A walking robot's hip roll drive lies in a curved arch. This plate ties the drive's front face to the arch, and the two faces are flush. Datum: the roll axis and that common face. Angles count from inward, over the top.

- The drive has M4 threads on a 92 mm circle, at −20° and every 40° from there. Its centre turns, inside a 64 mm circle.
- The arch spans −47° to 87°, radius 50.2 to 64 mm, with M4 threads on a 110 mm circle at −40°, 0°, 40° and 80°.
- The thigh link, 48 mm wide, hangs from the centre with its back 6 mm in front of the common face. From 54 mm below the axis down it is a thicker block, which reaches 31.5 mm behind that face. The link swings 15° inward and 40° outward from straight down.

Design for 30 N m about the axis together with 175 N of weight, all through this plate. We need 60 a year, left and right.

The thigh link sets the thickness: it passes 6 mm in front, so a 5 mm plate leaves 1 mm. Both faces to be joined are flush, so the piece stays flat. I cut it from 6061 by laser and drill the screw holes in a jig. It has no handed feature and turns over for the other leg.

It is a ring segment from radius 41.5 to 65 mm, over the arch's own span of −47° to 87°. Four screws go into the arch. Three go into the drive, at −20°, 20° and 60°, the only drive threads well within that span.

Three screws on one side of the axis work harder than a full circle. About their own centre, torque and weight put up to 650 N on an outer screw. That is 650 / (4 x 5) = 33 MPa of bearing pressure, which 6061-T6 takes easily. But the holes are 4.5 mm wide, so a plate that leans on its screws would shift each time the torque reverses. Friction has to hold it: at a coefficient of 0.15, that takes 650 / 0.15 = 4.3 kN of clamping from each drive screw. A stainless M4 gives about 3 kN, so these three must be class 10.9 steel, tightened to 3.6 N m, which gives 3.6 / (0.2 x 0.004) = 4500 N. Clamping set by torque can fall a quarter short, though, to 3.4 kN, and then the plate slips. So it must also be bonded to the drive's face with epoxy. The joint is 8 mm wide and each screw has 30 mm of its length, less the hole: 650 / (30 x 8 - 16) = 2.9 MPa, where epoxy on clean aluminium holds over 10 MPa. The drive then comes out with its plate on, by the four arch screws.

At full inward swing, the link's edge still passes the lowest arch screw's head by about 4 mm. Its thick lower block passes the plate's lower end by about 4 mm too, so the plate must not reach further down.

The model, in FreeCAD:

```python
"""Hip front plate."""

import math
import FreeCAD as App
import Part
from FreeCAD import Vector

CLEAR = {2.5: 2.7, 3: 3.4, 4: 4.5, 5: 5.5, 6: 6.6}


def polar(r, angle):
    return Vector(r * math.cos(math.radians(angle)), r * math.sin(math.radians(angle)), 0)


def bolt_circle(d, angles):
    return [polar(d / 2, a) for a in angles]


MOUNT_PCD = 92
ARCH_FROM = -47
ARCH_TO = 87
ARCH_BOLTS = bolt_circle(110, (-40, 0, 40, 80))
ROLL_CLOCK = -20
FRONT_IN, FRONT_OUT, FRONT_T = 41.5, 65, 5
FRONT_HOLES = bolt_circle(MOUNT_PCD, (ROLL_CLOCK, ROLL_CLOCK + 40, ROLL_CLOCK + 80))


def sector(inner, outer, start, end):
    """Part of a ring, between two angles."""
    middle = (start + end) / 2
    return Part.Face(Part.Wire([
        Part.Arc(polar(outer, start), polar(outer, middle), polar(outer, end)).toShape(),
        Part.LineSegment(polar(outer, end), polar(inner, end)).toShape(),
        Part.Arc(polar(inner, end), polar(inner, middle), polar(inner, start)).toShape(),
        Part.LineSegment(polar(inner, start), polar(outer, start)).toShape(),
    ]))


part = sector(FRONT_IN, FRONT_OUT, ARCH_FROM, ARCH_TO).extrude(Vector(0, 0, FRONT_T))
corners = [e for e in part.Edges if abs(e.Vertexes[0].Z - e.Vertexes[-1].Z) > FRONT_T / 2]
part = part.makeFillet(2, corners)
part = part.cut([Part.makeCylinder(CLEAR[4] / 2, FRONT_T, p) for p in ARCH_BOLTS + FRONT_HOLES])

result = part
Part.show(result)
```
